Push button that shares an opening with a round one. The same pair serves on a robot vacuum and on its dock, so each set takes two: 120,000 a year.

Datum: centre of the opening, at the height of the button's top.
- Opening 20.6 × 40.6 mm with round ends. The other button, 20 mm across, is centred at y +10; this one fills the rest.
- Switch under (0, −10), its top at z −6.2, with 0.25 mm of stroke. The button must not rest on it.
- Circuit board's face at z −11.2.
- Fixing point at (0, −26): a boss above ends at z −8.0, and a 2.2 screw comes up through the board into it.
- The button must return by itself and not rattle.
- It carries the brand's metallic accent colour and is touched daily.

The button carries its own spring: a tongue 4 mm wide and 1.2 thick joins the cap to a screwed ear. No loose spring or guide is needed, and the cap cannot rattle.

The tongue is free over 2.9 mm, but the radii at its ends stiffen it as if this were 2.75. The stem stands 0.4 above the switch, so a press moves it 0.65 mm, which bends the tongue by 0.65 / 11.5 = 0.057 rad, about 3°. The mean strain is 0.6 × 0.057 / 2.75 = 1.2%, and it reaches 1.4% at the ear, where the lever is 13 mm instead of 11.5. ABS should bear that in a smooth tongue, but sharp inside corners where the tongue meets the cap and the ear can double the strain there, past ABS's yield at about 2%. These corners therefore have a radius of 0.5 mm, which lowers the factor to about 1.3 and the peak to 1.3 × 1.4 = 1.8%. That is still close to yield, and the tongue's life is to be tested. The tongue adds about 2 N to the switch's own force.

The cap is a hollow shell with 1.5 mm walls, cut out round its neighbour with 0.55 mm between them, opening to 0.73 at the upper edge. This edge lies 8.2 mm above the tongue, so a full press carries it 8.2 × 0.057 = 0.47 mm towards the round button, less 0.03 for the arc of its swing. With a gap 0.3 mm smaller the two would rub even before paint and tolerances are counted; this one leaves about 0.3 mm at full press. A shallow dish in its top guides the finger. A foot under the ear fills the space down to the board, so one screw clamps board and key together.

It is moulded, then painted. The gate is on the skirt, below the visible face.

The part in FreeCAD (millimetres):

```python
"""Long key. Fills the rest of the opening, hollowed out round the other key."""

import math

import FreeCAD as App
import Part
from FreeCAD import Vector

WALL = 2
DRAFT = 0.6
RIB_COVE = WALL / 4  # radius in a pocket's corners: the smaller one used in this cap
SMALL_CLEAR = 2.5
BUTTON_D = 20
KEY_FOOT = 2
KEY_SEAT = 3.2
KEY_SWITCH_H = 5
KEY_GAP = 0.4
KEY_SCREWS = [(0, -26), (0, 26)]
KEY_DROP = 11.2


def outline(*points):
    """A closed outline. A point (x, y, "via") lies on an arc between its neighbours."""
    edges = []
    for a, b, c in zip(points, points[1:] + points[:1], points[2:] + points[:2]):
        if len(b) == 3:
            edges.append(Part.Arc(*[Vector(q[0], q[1], 0) for q in (a, b, c)]).toShape())
        elif len(a) == 2:
            edges.append(Part.makeLine(Vector(a[0], a[1], 0), Vector(b[0], b[1], 0)))
    return Part.Face(Part.Wire(edges))


def span(x0, x1, y0, y1, z0, z1):
    """A block between two corners."""
    return Part.makeBox(abs(x1 - x0), abs(y1 - y0), abs(z1 - z0),
                        Vector(min(x0, x1), min(y0, y1), min(z0, z1)))


def narrowing(height, draft=DRAFT):
    """How far a drafted wall moves in over a height."""
    return height * math.tan(math.radians(draft))


def turned(*points, at=(0, 0)):
    """Revolves a profile of (radius, height) about an upright axis."""
    base = Vector(at[0], at[1], 0)
    profile = outline(*points).rotated(Vector(0, 0, 0), Vector(1, 0, 0), 90).translated(base)
    return profile.revolve(base, Vector(0, 0, 1), 360)


side = -1

centre, screw, foot = (0, side * BUTTON_D / 2), (0, side * KEY_SCREWS[1][1]), KEY_FOOT - KEY_DROP
top, root = KEY_SEAT - KEY_DROP, 0.5  # the tongue's upper face, and the radius where it meets the cap and the ear


def plan(grow, inset, z):
    """The key's plan at a height, before the bite for the other key."""
    r = BUTTON_D / 2 + grow - inset
    end = 3.5 + 3 * min(grow, 0) - inset
    y = centre[1]
    face = outline((-r, end), (-r, y), (0, y - r, "via"), (r, y), (r, end))
    return face.translated(Vector(0, 0, z)).OuterWire


def lump(grow, start, end, draft=DRAFT, inset=0):
    """Extrudes the plan from one height up to another, narrowing by the draft as it goes."""
    final = inset + narrowing(end - start, draft)
    body = Part.makeLoft([plan(grow, inset, start), plan(grow, final, end)], True, True)
    bite = BUTTON_D / 2 + 0.75 - grow  # leaves room for the cap to tip as it is pressed
    return body.cut(Part.makeCone(bite + inset, bite + final, end - start, Vector(0, BUTTON_D / 2, start)))


# the cap, with its bevelled rim and dished face
p = lump(0.1, foot, -0.4)
p = p.fuse(lump(0.1, -0.4, 0, 40, narrowing(-0.4 - foot))).removeSplitter()
p = p.cut(turned((0, -0.7), (2, -0.7), (5, -0.5, "via"), (7.5, 0), (7.5, 1), (0, 1), at=centre))

# a slice of the cap's round end, just inside its face, gives the radii a wall to run into
tongue = Part.makeCylinder(BUTTON_D / 2 + 0.07, top + 1 - foot, Vector(centre[0], centre[1], foot))
tongue = tongue.common(span(-6, 6, side * 15, screw[1], foot, top + 1))
y = screw[1]
ear = outline((-4, y - 3), (4, y - 3), (7, y, "via"), (4, y + 3), (-4, y + 3), (-7, y, "via"))
ear = ear.translated(Vector(0, 0, foot)).extrude(Vector(0, 0, top + 1 - foot))
tongue = tongue.fuse(span(-2, 2, side * (BUTTON_D - 1), screw[1], foot, top + 1)).fuse(ear).removeSplitter()
tongue = tongue.makeFillet(root, [e for e in tongue.Edges
                                  if e.BoundBox.ZLength > 1 and abs(abs(e.CenterOfMass.x) - 2) < 0.01])

# the tongue also thickens by that radius where it runs into the cap
wall = BUTTON_D / 2 + 0.05
under = turned((0, foot - 1), (20, foot - 1), (20, top), (wall + root, top),
               (wall + 0.293 * root, top + 0.293 * root, "via"),
               (wall, top + root), (0, top + root), at=centre)
p = p.fuse(tongue.common(under)).removeSplitter()
p = p.fuse(Part.makeCylinder(5.4 / 2, foot + KEY_DROP, Vector(screw[0], screw[1], -KEY_DROP))).removeSplitter()

# a pocket with fillets in its corners, but for those at its mouth
room = lump(-1.4, foot, -2.2)
room = room.makeFillet(RIB_COVE, [e for e in room.Edges
                                  if e.CenterOfMass.z > foot + 1 and abs(e.CenterOfMass.y - centre[1]) > 0.1])
p = p.cut(room)

reach = -2.2 - (KEY_SWITCH_H + KEY_GAP - KEY_DROP)
p = p.fuse(Part.makeCone(2.4 / 2, 2.4 / 2 - narrowing(reach), reach,
                         Vector(centre[0], centre[1], -2.2), Vector(0, 0, -1))).removeSplitter()
p = p.cut(Part.makeCylinder(SMALL_CLEAR / 2, KEY_SEAT, Vector(screw[0], screw[1], -KEY_DROP)))

result = p.removeSplitter()
Part.show(result)
```
